On top of a robot's head stands a camera. Under the thin ABS skin an aluminium bar carries the load. This part links bar, skin and camera clamp. Heights are from the bar's top; x runs backward from the head's middle.

- Bar: 44 mm by 76 mm across, with four M4 threads at 30 x 20 mm.
- Skin's top, outside: 8 mm high at x = -60, 13 at -17, 10 at 25 and -6 at 60, falling to both sides. It has a Ø48.6 hole in the middle, and holes for leads at x = 53 (Ø16) and x = -49 (Ø10).
- Clamp: 56 x 54 mm, underside at 15 mm, drilled like the bar. Its knob points right and must turn freely.
- Camera and lamp weigh up to 1 kg. The skin hangs from this part alone, and a guest may push it sideways with 100 N, 112 mm below the bar.
- Visible, painted white. 120 a year.

The skin must not carry the camera, so the load goes round it. A Ø48 spigot passes through the hole and stands on the bar. Four long M4 screws run through clamp and spigot into the bar and clamp all three together.

The 100 N push makes 100 × 0.112 = 11 N m at the spigot's foot. With the heel at its rim, the two far screws take about 140 N each, which is easy for M4.

Round the spigot a pad of 132 x 84 mm copies the skin's outside, less 0.15 mm for glue. That gives some 8,000 mm² to hang the head from. It rises about 8 mm over the skin and is cut flat on top, 19 mm above the bar. The clamp sits 4 mm deep in it at the front and, as the pad falls with the skin, about 1 mm at the rear corners, so it cannot twist, and the pocket is open to the right for the knob. Both lead holes run on through the pad.

A double-curved underside at 120 a year points to sintered PA12, sanded and painted.

The model, in build123d:

```python
"""Head crown. The skin is bonded under it; its spigot stands on the bar, and the camera clamp (shoe) on its top.

z runs up from the head's tilt axis, so the bar's top lies at CRADLE_TOP, 220."""

import math
from functools import cache
from build123d import *

DOWN = (Align.CENTER, Align.CENTER, Align.MAX)
CUT = Mode.SUBTRACT
SIDES = (-1, 1)  # left, right
CLEAR = {3: 3.4, 4: 4.5, 5: 5.5, 6: 6.6}  # clearance holes by thread
BOND = 0.15  # glue line
HEAD_ROWS = [(-108, 79, 0, 208, 2.1), (-88, 95, -13, 220, 2.25), (-60, 105, -20, 228, 2.35), (-17, 111, -21, 233, 2.45), (25, 108, -16, 230, 2.45), (60, 95, -2, 214, 2.4), (88, 72, 25, 186, 2.3), (105, 42, 62, 149, 2.15), (111, 20, 86, 126, 2), (113, 5, 101, 111, 2)]  # x, half width, bottom, top, fullness
CROWN_RISE, CROWN_SIZE, CROWN_Z = 8, (132, 84), 239
CROWN_SPIGOT = 48
CROWN_HOLES = ((53, 16), (-49, 10))  # x and size, for the plugs of camera and fill light
CRADLE_TOP = 220
SHOE, SHOE_Z, DOVETAIL = (56, 54, 15), 235, (38, 6)  # a quick-release clamp for the 38 mm dovetail, sunk in the crown
SHOE_FLOOR = SHOE_Z + SHOE[2] - DOVETAIL[1]


def grid(place, dx, dy):
    return [place * Pos(i * dx / 2, j * dy / 2) for i in SIDES[: 1 + bool(dx)] for j in SIDES[: 1 + bool(dy)]]


def block(x, y, z, mode=Mode.ADD):
    with Locations([(sum(x) / 2, sum(y) / 2, sum(z) / 2)]):
        Box(*(abs(b - a) for a, b in (x, y, z)), mode=mode)


def bosses(places, d, depth, mode=Mode.ADD):
    with Locations(*places):
        Cylinder(d / 2, depth, align=DOWN, mode=mode)


def bores(places, d, depth):
    bosses(places, d, depth, CUT)


def between(rows, count):
    """Rows at even steps, on curves that pass through the given ones without overshooting."""
    steps = [math.hypot(b[0] - a[0], max(abs(v - u) for u, v in zip(a[1:], b[1:]))) for a, b in zip(rows, rows[1:])]
    rates = [[(v - u) / h for u, v in zip(a, b)] for a, b, h in zip(rows, rows[1:], steps)]
    slopes = [rates[0], *([2 * p * q / (p + q) if p * q > 0 else 0 for p, q in zip(a, b)] for a, b in zip(rates, rates[1:])), rates[-1]]
    out = []
    for i in range(count):
        s, k = i * sum(steps) / (count - 1), 0
        while k < len(steps) - 1 and s > steps[k]:
            s, k = s - steps[k], k + 1
        t, h = s / steps[k], steps[k]
        out.append([(1 + 2 * t) * (1 - t) ** 2 * a + t * (1 - t) ** 2 * h * p + t * t * (3 - 2 * t) * b + t * t * (t - 1) * h * q for a, b, p, q in zip(rows[k], rows[k + 1], slopes[k], slopes[k + 1])])
    return out


def oval(a, b, fullness, count=24):
    """Points round an oval of half sizes a and b, from its +b end; fullness 2 is an ellipse."""
    turns = [2 * math.pi * k / count for k in range(count)]
    reach = [(abs(math.sin(t)) ** fullness + abs(math.cos(t)) ** fullness) ** (-1 / fullness) for t in turns]
    return [(-a * r * math.sin(t), b * r * math.cos(t)) for t, r in zip(turns, reach)]


def sculpted(rings, axis, inset):
    """The smooth solid through rings of points that run anticlockwise about axis, moved in by inset."""
    wires = []
    for k, ring in enumerate(rings):
        before, after = rings[max(k - 1, 0)], rings[min(k + 1, len(rings) - 1)]
        points = [p - (ring[(i + 1) % len(ring)] - ring[i - 1]).cross(after[i] - before[i]).normalized() * inset for i, p in enumerate(ring)]
        if k in (0, len(rings) - 1):  # flat ends
            level = sum(p.dot(axis) for p in points) / len(points)
            points = [p + axis * (level - p.dot(axis)) for p in points]
        wires.append(Wire([Edge.make_spline(points, periodic=True, parameters=list(range(len(points) + 1)))]))
    return Solid.make_loft(wires)


@cache
def head_body(inset=0):
    rings = [[Vector(x, -y, (top + bottom) / 2 - z) for y, z in oval(half, (top - bottom) / 2, n)] for x, half, bottom, top, n in between(HEAD_ROWS, 22)]
    return sculpted(rings, Vector(1, 0, 0), inset)


SHOE_HOLES = grid(Pos(0, 0, SHOE_FLOOR), 30, 20)

with BuildPart() as crown:
    add(head_body(-CROWN_RISE))
    with BuildSketch(Plane.XY.offset(180)):
        RectangleRounded(*CROWN_SIZE, 30)
    extrude(amount=CROWN_Z - 180, mode=Mode.INTERSECT)
    add(head_body(-BOND), mode=CUT)
    bosses([Pos(0, 0, CROWN_Z)], CROWN_SPIGOT, CROWN_Z - CRADLE_TOP)
    block((-SHOE[0] / 2 - 0.3, SHOE[0] / 2 + 0.3), (-SHOE[1] / 2 - 0.3, CROWN_SIZE[1]), (SHOE_Z, CROWN_Z), CUT)  # the shoe's seat is open to its knob
    bores(SHOE_HOLES, CLEAR[4], 25)
    for x, d in CROWN_HOLES:
        bores([Pos(x, 0, CROWN_Z)], d, 40)

result = crown.part
```
